- Catch wheel of a robot joint's safety brake. When power fails, a pin drops into it and stops the motor shaft.
- Datum: the shaft's axis, at the face of the lower friction ring; z up.
- It lies between two friction rings, 44 mm across, that turn with the 34 mm shaft. Springs press them together, and the part must slip between them at 1.8 N m.
- The pin is 5 mm thick, 35.5 mm from the axis. Its tip waits at z = 3 and drops to z = 0.
- The shaft may turn 60° at most before it is caught.
- Room: 82.4 mm across, up to z = 2.8. Motor coils lie 2 mm below the datum.
- Light grease, no grit.
- 120 a year.

Catching within 60° takes six arms. They are 7.5 mm wide, which leaves gaps of nearly 30 mm on the pin's circle, so the 5 mm pin drops in easily. The arms reach 38.3 mm from the axis, just past the pin's outer side, and clear the surrounding wall by 2.8 mm.

At the slip torque the pin pushes with 1.8 / 0.0355 = 51 N. That bends an arm at about 34 MPa, so strength isn't the issue; blows and wear at the edges are. I cut the star by laser from C45 and harden it.

2 mm of thickness leaves 1 mm under the raised pin. The 34.3 mm bore turns freely on the shaft, and the 46 mm middle reaches 1 mm past the friction rings all round.

The part in build123d (millimetres):

```python
"""Large brake star."""

import math
from types import SimpleNamespace
from build123d import *

BOARD_T = 1.6
FRICTION_T = 1
WAVE_H = 1.4
STAR_ARMS = 6
BRAKE_ANGLE = 105
DISC_READER = (4, 1.05)
READER_GAP = 1
LINES_PER_INCH = 318
LARGE = SimpleNamespace(
    name="Large", barrel=119, branch=116, wall=4, out=65.5, side=70, blend=6, rim_z=36, rim_slope=22,
    m=4, n=12, pcd=102, pilot=90, pilot_l=5, disc=3, gap=4.8, band_t=2, twist=10, link_l=10, flange_t=12,  # the link flange
    cord=1.5, groove_d=87.6, groove_w=2, groove_z=1.2,  # O-ring on the pilot
    size=25, gear_d=110, gear_l=34, gear_pcd=102, ring_d=85, ring_l=12, ring_pcd=77, gear_screw=30, ring_screw=16,
    bulkhead=9, seal=(40, 4), web=1.5, bearing=(30, 42, 7), shaft_bore=24, tube=(22, 19),
    cam_bore=28, inner_seal=4, guide=(25, 8), bush_thread=(20, 1), bush_bore=16, magnet_reader=90, disc_reader=215, lines=1800,
    stator_d=85, stack=13, stack_z=-10.5, ends=5.5, air_d=63, rotor_bore=51, sleeve=93, deck=12,
    brake_d=34, brake_flats=32, brake_z=9, spring_h=3, shim=(35, 45, 1), friction_d=44, star_t=2, star_r=38.5, clip=(32.3, 1.5, 5.4), clip_land=4,
    brake_newtons=320, nest=3, brake_spring=(36, 44, 0.5, 3), preload_spring=(35.6, 41.6, 0.4, 4),  # bore, outside, thickness, waves
    pin_r=35.5, pin_d=5, coil=(16, 26), nose=(10, 1), plate_d=107, plate_t=4, hub_d=52,
    post_r=47.5, posts=(45, 135, 225, 315), lift=20, stud=10, board_d=104, notch=(44, 24), tie_y=6, tie_angle=270,
    bus_amps=5, brake_watts=4, plugs={"J1": (-41, 0, 270), "J2": (32, 6, 90), "J3": (32, -12, 90), "J4": (4, 44, 0), "J5": (24.5, 27, 90)},
    cap_wall=2.5, cap_screws=(20, 12, 12, 20), cap_reliefs=((180, 34, 40),),  # a raised panel: angle, width, top
    cap=((33, 22, 59.5, 0), (41, 20.5, 59, 0.2), (47, 16, 58, 0.7), (54, 11, 56, 1.6), (60, 7.5, 53.5, 2.4), (64, 5, 50, 3), (66.3, 4, 45, 3.5), (67, 3.5, 39, 4)),  # height, slope, radius, x
)
SMALL = SimpleNamespace(
    name="Small", barrel=75, branch=74, wall=3.5, out=47.65, side=47, blend=3.5, rim_z=27, rim_slope=20,
    m=3, n=8, pcd=62, pilot=52, pilot_l=4, disc=2.5, gap=4.15, band_t=1.5, twist=14, link_l=8, flange_t=9.5,  # the link flange
    cord=1, groove_d=50.4, groove_w=1.5, groove_z=0.8,  # O-ring on the pilot
    size=14, gear_d=70, gear_l=23.5, gear_pcd=64, ring_d=50, ring_l=7, ring_pcd=44, gear_screw=22, ring_screw=12,
    bulkhead=7, seal=(24, 3), web=1, bearing=(17, 26, 5), shaft_bore=13, tube=(12, 9.5),
    cam_bore=16, inner_seal=3, guide=(14, 6), bush_thread=(10, 0.5), bush_bore=7.5, magnet_reader=45, disc_reader=135, lines=1000,
    stator_d=50, stack=14, stack_z=-9.5, ends=4, air_d=35, rotor_bore=26, sleeve=57, deck=14,
    brake_d=20, brake_flats=18.6, brake_z=9, spring_h=1.4, shim=(20, 28, 0.5), friction_d=27, star_t=1.5, star_r=22.7, clip=(19, 1.2, 4), clip_land=2.9,
    brake_newtons=50, nest=1, brake_spring=(20.4, 27, 0.3, 3), preload_spring=(20.8, 25.6, 0.3, 3),  # bore, outside, thickness, waves
    pin_r=21, pin_d=3, coil=(11, 20), nose=(5, 0.5), plate_d=66, plate_t=3.5, hub_d=30.5,
    post_r=29, posts=(45, 180, 315), lift=15, stud=8, board_d=66, notch=(26, 16), tie_y=4, tie_angle=130,
    bus_amps=2, brake_watts=2, plugs={"J1": (-19, -1, 90), "J2": (16.3, 5, 90), "J3": (20, -8, 90), "J4": (8, 26, 0)},
    cap_wall=2, cap_screws=(12, 12, 12), cap_reliefs=((151, 17, 38), (180, 3, 51)),  # a raised panel, and the rib under the rear screw
    cap=((25, 20, 37.5, 0), (31, 18, 37.3, 0), (37, 13, 36.9, 0.1), (44, 8, 36.2, 0.3), (50, 4, 35, 0.5), (54.5, 1.5, 33.3, 0.7), (56.9, 0.3, 30.5, 0.8), (57.5, 0, 26.5, 0.8)),  # height, slope, radius, x
)
CAP_POST = 10
for j in (LARGE, SMALL):  # heights along the axis, from the output to the cap
    j.ring_z = j.disc - j.out
    j.mouth = j.ring_z + j.gap
    j.seat = j.ring_z + j.gear_l
    j.floor = j.seat + j.bulkhead
    j.front_z = j.seat + j.seal[1] + j.web
    j.star_z = j.brake_z + FRICTION_T
    j.spring_z = j.brake_z - j.spring_h
    j.springs = [j.spring_z + n * j.brake_spring[2] for n in range(j.nest)]  # nested wave washers, whose forces add
    j.wave_h = j.brake_z - j.springs[-1]
    j.shim_z = j.spring_z - j.shim[2]
    j.flats_z = j.brake_z - 0.8
    j.clip_z = j.star_z + j.star_t + FRICTION_T
    j.rear_z = j.clip_z + j.clip[1] + j.clip_land
    j.hub_top = j.rear_z + j.bearing[2] + WAVE_H + 1.2
    j.plate_top = j.deck + j.plate_t
    j.board_z = j.plate_top + j.lift
    j.code_top = j.board_z - 5
    j.magnet_z = j.code_top + 0.5
    j.magnet_d = j.tube[0] + 8
    j.track_z = j.board_z - DISC_READER[1] - READER_GAP
    j.track_r = j.lines * 25.4 / LINES_PER_INCH / math.tau
    j.post_top = j.board_z + BOARD_T + CAP_POST
    j.stroke = j.star_t + 1
    j.code_r = j.pin_r - j.coil[0] / 2 - 0.7
    j.keyhole = 1.5 * j.m + 2.5
    j.slide_d = j.pcd + j.keyhole + 1.3
    j.link_depth = j.link_l - j.disc + 1.2
    j.pilot_depth = j.pilot_l + j.m + 1
    j.pocket_d = j.stator_d - 3.2
    j.pocket_z = j.stack_z - j.ends - 0.6
    j.cam_z = j.ring_z + 1
    j.shaft_z = j.cam_z + j.inner_seal + 0.5
    j.cam_top = j.shaft_z + j.ring_l + 1
    j.code_z = j.rear_z + j.bearing[2] + 0.5
    j.code_bore = j.bearing[0] - 1
    j.disc_screw_z = j.hub_top + 0.8
j = LARGE

with BuildPart() as star:
    with BuildSketch() as outline:
        Circle(j.friction_d / 2 + 1)
        with PolarLocations(j.star_r / 2, STAR_ARMS, BRAKE_ANGLE + 180 / STAR_ARMS):
            Rectangle(j.star_r - 0.4, 1.5 * j.pin_d)
        fillet(outline.vertices(), 1)
        Circle(j.brake_d / 2 + 0.15, mode=Mode.SUBTRACT)
    extrude(amount=j.star_t)

result = star.part
```
